- Keeps a loose wire or terminal in a mains power strip from touching the earthed steel back of the case.
- The back's flat inside is 40 x 443 mm between the bend radii.
- An M4 earth stud stands on the long centre line, 150 mm from the middle. Its bare flange and washers, up to 9 mm across, must stay uncovered.
- Insulated live terminals end 4 mm from the steel and spread 17 mm either side of the centre line. At least 3 mm of air must remain.
- 230 V, 55 °C, flame-retardant. It must stay put when the back is taken off.
- 20,000 a year.

Only a thin layer fits, since 3 of the 4 mm must stay air. A 0.25 mm polycarbonate film with a V0 rating insulates without using up that room. With adhesive on its back, it needs no holes for fixings and comes off with the steel.

I cut it 38 x 436 mm. That leaves 1 mm at each long side and 3.5 mm at each end, so it lies flat by hand placement and doesn't climb the bend radii. It still reaches 2 mm past the terminals on both sides.

The hole for the stud is 12 mm, 1.5 mm clear round the largest washer, so film can't get under the earth connection. Corners of 2 mm radius are less apt to lift. A steel-rule die cuts the outline and the hole in one stroke.

CAD program (FreeCAD, mm):

```python
"""Insulating sheet."""

import FreeCAD as App
import Part
from FreeCAD import Vector

REAR_STUD = (0, -150)
LINER, LINER_HOLE = (38, 436, 2, 0.25), 12  # width, length, corner radius, thickness; hole for the stud


def make_film(width, length, radius, thickness):
    film = Part.makeBox(width, length, thickness, Vector(-width / 2, -length / 2, 0))
    corners = [e for e in film.Edges if abs(e.tangentAt(e.FirstParameter).z) > 0.99]
    return film.makeFillet(radius, corners)


thickness = LINER[3]
hole = Part.makeCylinder(LINER_HOLE / 2, thickness + 2, Vector(*REAR_STUD, -1))
sheet = make_film(*LINER).cut(hole)

result = sheet
Part.show(result)
```
